To cap a pump's flow, a screw on top of the housing must keep the servo piston below from returning fully. This part passes the screw's push to the piston. Heights are from the boss face on top, on the screw's axis.

- Above: a fixed body with a 20 mm bore from 14 mm below the face to 13 mm above it. The M8 screw moves 13.75 mm.
- Roof: a 25 mm hole down to -20.5 mm, then a D-shaped opening to -33 mm, radius 12 mm, its flat 7.1 mm from the axis on the cover side.
- Piston: axis at -70.5 mm, with a 40° cone that narrows from 71 to 35 mm toward the cover. Fully returned, the cone begins 0.55 mm past the screw's axis.
- The piston pushes toward the cover with 7.6 kN.
- Case oil at 2 bar must stay in, and the part must stay captive.
- 2,000 a year.

A sloping face turns the screw's down-stroke into a stop for the piston. I cut it at 40° like the cone, so the two meet along a line. Then 13.75 mm of screw travel holds the piston about 16 mm short of full return. The price is an upward push of 7.6 / tan 40° = 9 kN on the screw.

The slope only works if it faces the cone. A flat 7 mm from the axis runs along the flat in the roof with 0.1 mm of play. It keeps the wedge from turning and takes the 7.6 kN. The flat ends in a shoulder 32 mm up, which lands on the roof at the end of travel, so the wedge cannot drop into the pump.

It is turned and milled with stock to spare, case-hardened 1 mm deep to 60 HRC and ground, the diameter to 19.92 mm. An O-ring groove near the top keeps the oil in.

The model, in build123d:

```python
"""Stop wedge. Its ramp meets the servo piston's cone and limits the return stroke; its flat bears on the housing, and keeps it from turning.
z runs up from the wedge's tip, which is 38.95 mm below the boss face with the screw backed off; x points to the cover.
STOP_SEAT_Z (the boss face), SERVO_Z and STOP_TIP_Z are heights above the pump shaft's axis."""

from math import radians, tan
from build123d import *

PLAY = 0.04  # running fit, off the wedge's radius
STOP_SEAT_Z = 180
SERVO_ARM = 109.5
SERVO_Z = SERVO_ARM
SERVO_SKIRT_R = 17.5
CONE_ANGLE = 40
CONE_SLOPE = tan(radians(CONE_ANGLE))
STOP_TURNS = 11
WEDGE_D, WEDGE_L, WEDGE_FLAT, WEDGE_TOE = 20, 52, 7, 5.5
STOP_PORT_DEPTH = 20.5
SET_PITCH = 1.25
RING_GROOVE_W = 2.8
RING_GROOVE_DEPTH = 1.6
STOP_TRAVEL = STOP_TURNS * SET_PITCH
STOP_TIP_Z = SERVO_Z + SERVO_SKIRT_R + STOP_TRAVEL + 0.3
WEDGE_SHOULDER = STOP_SEAT_Z - STOP_PORT_DEPTH + STOP_TRAVEL - STOP_TIP_Z
WEDGE_R = WEDGE_D / 2 - PLAY
WEDGE = [(WEDGE_R, 0), (WEDGE_R, WEDGE_L - 1), (WEDGE_R - 0.5, WEDGE_L)]
WEDGE_GROOVE = (WEDGE_D / 2 - RING_GROOVE_DEPTH, WEDGE_L - 9, RING_GROOVE_W)


def turned(outline, *grooves):
    """Solid of revolution about z under an outline."""
    points = [(0, outline[0][1]), *outline, (0, outline[-1][1]), (0, outline[0][1])]
    with BuildPart() as part:
        with BuildSketch(Plane.XZ):
            with BuildLine():
                for a, b in zip(points, points[1:]):
                    if len(b) == 3:
                        RadiusArc(a[:2], b[:2], -b[2])
                    elif a[:2] != b:
                        Line(a[:2], b)
            make_face()
            for root, z, width in grooves:
                with Locations((root, z)):
                    Rectangle(root, width, align=Align.MIN, mode=Mode.SUBTRACT)
        revolve(axis=Axis.Z)
    return part.part


RAMP = Plane((WEDGE_TOE, 0, 0), z_dir=(-CONE_SLOPE, 0, -1))

with BuildPart() as part:
    add(turned(WEDGE, WEDGE_GROOVE))
    split(bisect_by=RAMP, keep=Keep.BOTTOM)
    with Locations((WEDGE_FLAT, 0, 0)):
        Box(WEDGE_D, WEDGE_D, WEDGE_SHOULDER, align=(Align.MIN, Align.CENTER, Align.MIN), mode=Mode.SUBTRACT)

result = part.part
```
